Design the reagent bath of a slide stainer; 3,300 are needed a year. It holds xylene or alcohol for months, and may swell by 3 %. Heights are from the shelf it stands on, lengths from its centre. The shelf has two windows below it, each 37 x 48 mm, end to end with a 10 mm bar between them. From 73 to 75 mm up it passes a deck window of 53 x 122 mm. Neighbouring baths stand side by side, 60 mm from centre to centre.

A rack of 30 slides hangs in it by an ear at each end, 2.3 mm thick, which rests 97 mm up and reaches out past the bath. The rack is 32 x 108 mm over the screw heads at its ends, its foot hangs 6 mm up, and the slides reach 86 mm. A lid lies across the rims at 105 mm, and its skirts hang 15 mm down past the baths' ends, 123 mm apart. The bath must lift out by hand, stay centred as it swells, and take no more than 600 ml.

At 3,300 a year a mould pays, and polypropylene stands both solvents if its swelling has somewhere to go. The rim is 51 x 118 mm, with 2.5 mm walls and 1° of draft. At the deck that gives 50 x 117 mm, or 51.5 x 120.5 mm when swollen, inside the 53 x 122 mm window.

To keep it centred, two rings under the floor stand astride the shelf's bar with 0.5 mm each side. Their outer ends have 2.5 mm of room, and swelling uses 1.5 mm of it. The rings are 3 mm deep with walls of 1.6 mm, thinner than the floor so that it does not sink above them, and a chamfer leads them into the windows.

A notch in each end takes the ear. It narrows from 16 to 9 mm over its 8 mm depth, which guides the ear in and puts its seat 97 mm up. Filled to there the bath holds 460 ml, but the slides (59 ml) and their rack (about 35 ml) would push some 95 ml of solvent out through the notches. So it is filled to 22 mm below the notches: 350 ml, which stands 75 mm up. With the rack in, the level lies 3 mm below the notches and covers the slides by 8 mm. A bath swollen by 3 % holds 9 % more, and 350 ml would then only just reach the slides' tops. Filled to the same 22 mm below its notches, it takes some 385 ml, which covers them by 6 mm.

The part in FreeCAD (millimetres):

```python
"""Vessel."""

import math
import FreeCAD as App
import Part
from FreeCAD import Vector

VESSEL_W, VESSEL_L, VESSEL_H, VESSEL_WALL, VESSEL_DRAFT = 51, 118, 105, 2.5, 1
VESSEL_CORNER, VESSEL_HEEL = 6, 3.5
FOOT_BAR = 10
VESSEL_FOOT, FOOT_WALL, FOOT_PLAY = (35, 45, 3), 1.6, 0.5
NOTCH_TOP = 16
NOTCH_FLOOR = 9
NOTCH_DEPTH = 8


def tan(degrees):
    return math.tan(math.radians(degrees))


def rounded_rectangle(width, length, radius, z=0):
    """Wire of a rounded rectangle centred on the z axis."""
    x, y = width / 2, length / 2
    a, b = x - radius, y - radius
    up = Vector(0, 0, 1)
    return Part.Wire([
        Part.makeCircle(radius, Vector(a, b, z), up, 0, 90),
        Part.makeLine(Vector(a, y, z), Vector(-a, y, z)),
        Part.makeCircle(radius, Vector(-a, b, z), up, 90, 180),
        Part.makeLine(Vector(-x, b, z), Vector(-x, -b, z)),
        Part.makeCircle(radius, Vector(-a, -b, z), up, 180, 270),
        Part.makeLine(Vector(-a, -y, z), Vector(a, -y, z)),
        Part.makeCircle(radius, Vector(a, -b, z), up, 270, 360),
        Part.makeLine(Vector(x, -b, z), Vector(x, b, z)),
    ])


def vessel_body(inset):
    """The vessel's drafted outside, or what lies by inset within it."""
    low = inset + (VESSEL_H - inset) * tan(VESSEL_DRAFT)
    body = Part.makeLoft([
        rounded_rectangle(VESSEL_W - 2 * low, VESSEL_L - 2 * low, VESSEL_CORNER - low, inset),
        rounded_rectangle(VESSEL_W - 2 * inset, VESSEL_L - 2 * inset, VESSEL_CORNER - inset, VESSEL_H),
    ], True, True)
    heel = [e for e in body.Edges if abs(e.CenterOfMass.z - inset) < 0.01]
    return body.makeFillet(VESSEL_HEEL - inset, heel)


def notch(top):
    """Cutter for the notches in both ends."""
    floor = top - NOTCH_DEPTH
    section = Part.makePolygon([
        Vector(-NOTCH_TOP / 2, -VESSEL_L, top),
        Vector(-NOTCH_FLOOR / 2, -VESSEL_L, floor),
        Vector(NOTCH_FLOOR / 2, -VESSEL_L, floor),
        Vector(NOTCH_TOP / 2, -VESSEL_L, top),
        Vector(-NOTCH_TOP / 2, -VESSEL_L, top),
    ])
    cutter = Part.Face(section).extrude(Vector(0, 2 * VESSEL_L, 0))
    corners = [e for e in cutter.Edges if e.Length > VESSEL_L and abs(e.CenterOfMass.z - floor) < 0.01]
    return cutter.makeFillet(2, corners)


def bath():  # holds 460 ml up to the notches
    return vessel_body(0).cut(vessel_body(VESSEL_WALL)).cut(notch(VESSEL_H))


w, l, deep = VESSEL_FOOT
foot = Part.Face(rounded_rectangle(w, l, 4)).extrude(Vector(0, 0, -deep))
sole = [e for e in foot.Edges if abs(e.CenterOfMass.z + deep) < 0.01]
foot = foot.makeChamfer(0.8, sole)  # leads it into its windows
inside = rounded_rectangle(w - 2 * FOOT_WALL, l - 2 * FOOT_WALL, 4 - FOOT_WALL)
foot = foot.cut(Part.Face(inside).extrude(Vector(0, 0, -deep)))

pitch = l + FOOT_BAR + 2 * FOOT_PLAY
feet = [foot.translated(Vector(0, y, 0)) for y in (-pitch / 2, pitch / 2)]
result = bath().multiFuse(feet).removeSplitter()
Part.show(result)
```
